- Closes the open tray of a hand-held air plug, and keeps a tug on the hose from reaching the barbs inside.
- Datum: x across the row of tubes, y = 0 on their axes, z along the hose; the tray runs from z 9.3 to 33. Millimetres.
- Five polyurethane tubes, 5 outside and 3 bore, at x = -18, -9, 0, 9 and 18. They carry 150 kPa and must stay open.
- Tray: 51.6 wide outside, rim at y 4.7, about 47.4 between its walls, open at z 33. A bar across its floor supports the tubes at z 18, with its top at y -2.2.
- Two posts for 2.2 tapping screws at x ±22.9, z 18.
- Two latches are rooted on the outside of the tray's side walls, at z 29 to 32. Squeezing them frees the plug.
- Fingers pull the plug out by this face, against the drag of five O-rings.
- Used at home; 20,000 a year.

The tubes can only be gripped by squeezing them, and not so hard that they close. A bar under the cover comes down to y 2.2, opposite the one in the tray. That leaves 4.4 mm for a 5 mm tube, a pinch of 0.6 mm. The bar is 40.2 mm long, so one bar holds all five, and it lies in line with the two screws that load it.

The plate is 1.8 mm thick and 51.4 mm wide, just inside the tray's outline. The two screws, 45.8 mm apart, keep it from turning. The tray's side walls stand free at the hose end, and a hard grip on the latches' roots presses them inward. Two lips, 8 mm long and 1.5 mm deep, lie about 0.2 mm inside these walls and back them there.

Four ribs stand 0.8 mm proud across the outside for the fingers. They stop short of the screw heads. The part is moulded in ABS, parted at the plate's inner face, and everything on it draws along y.

CAD program (CadQuery, mm):

```python
"""Plug cover. Its bar and two lips lie between the tray's walls."""

import math
import cadquery as cq

DRAFT = 1
TUBE_D = 5
RIB = 1.4
PORT_PITCH = 9
PORTS = [k * PORT_PITCH for k in (-2, -1, 0, 1, 2)]
SOCKET_DEPTH = 9
PULL_RIBS = (18, 22, 26, 30)
NOSE_W = 50.4
GRIP_H = 13
PLUG_WALL = 1.8
PLUG_GAP = 0.3
PLUG_LENGTH = 33
LATCH_T = 2.6
LATCH_ROOM = 1.6
LATCH_STOP = 1
GRIP_W = NOSE_W + 2 * (LATCH_ROOM + LATCH_T)
COVER_Y, COVER_SCREWS, PINCH_Z, PINCH = GRIP_H / 2 - PLUG_WALL, (-22.9, 22.9), 18, 0.6


def tapered(plane, width, depth, radius, height, draft=DRAFT):
    """A block with round corners that narrows away from its plane."""
    profile = cq.Sketch().rect(width, depth).vertices().fillet(radius)
    return cq.Workplane(plane).placeSketch(profile).extrude(height, taper=draft)


def cored(tip, length, d):
    """A moulded hole along y, d across at the tip of its core pin and wider toward the root."""
    root_r = d / 2 + length * math.tan(math.radians(0.6))
    return cq.Workplane(obj=cq.Solid.makeCone(d / 2, root_r, length, cq.Vector(*tip), cq.Vector(0, 1, 0)))


BOARD_HOLE_D = 2.4
GRIP_Z = SOCKET_DEPTH + PLUG_GAP


def across(x, y, z, side=1):
    return cq.Plane(origin=(x, y, z), xDir=(1, 0, 0), normal=(0, side, 0))


GRIP_X, GRIP_MIDDLE = GRIP_W / 2 - LATCH_T - LATCH_STOP, (GRIP_Z + PLUG_LENGTH) / 2
TRAY_W = 2 * (GRIP_X - PLUG_WALL - 0.4)
PINCH_Y = (TUBE_D - PINCH) / 2

cover = tapered(across(0, COVER_Y, GRIP_MIDDLE), 2 * GRIP_X - 0.2, PLUG_LENGTH - GRIP_Z - 0.1, 0.6, PLUG_WALL)

pinch_bar = tapered(
    across(0, PINCH_Y, PINCH_Z), 2 * PORTS[-1] + TUBE_D - 0.8, RIB, 0.3, COVER_Y + 0.2 - PINCH_Y, -DRAFT
)
cover = cover.union(pinch_bar)

for z in PULL_RIBS:
    cover = cover.union(tapered(across(0, GRIP_H / 2 - 0.2, z), 2 * GRIP_X - 12, 1.6, 0.5, 1, 15))

for side in (-1, 1):
    lip_x = side * (TRAY_W / 2 - RIB / 2 - 0.1)
    cover = cover.union(tapered(across(lip_x, COVER_Y, PLUG_LENGTH - 6, -1), RIB, 8, 0.3, 1.5))

for x in COVER_SCREWS:
    cover = cover.cut(cored((x, COVER_Y, PINCH_Z), GRIP_H - COVER_Y, BOARD_HOLE_D))

result = cover
```
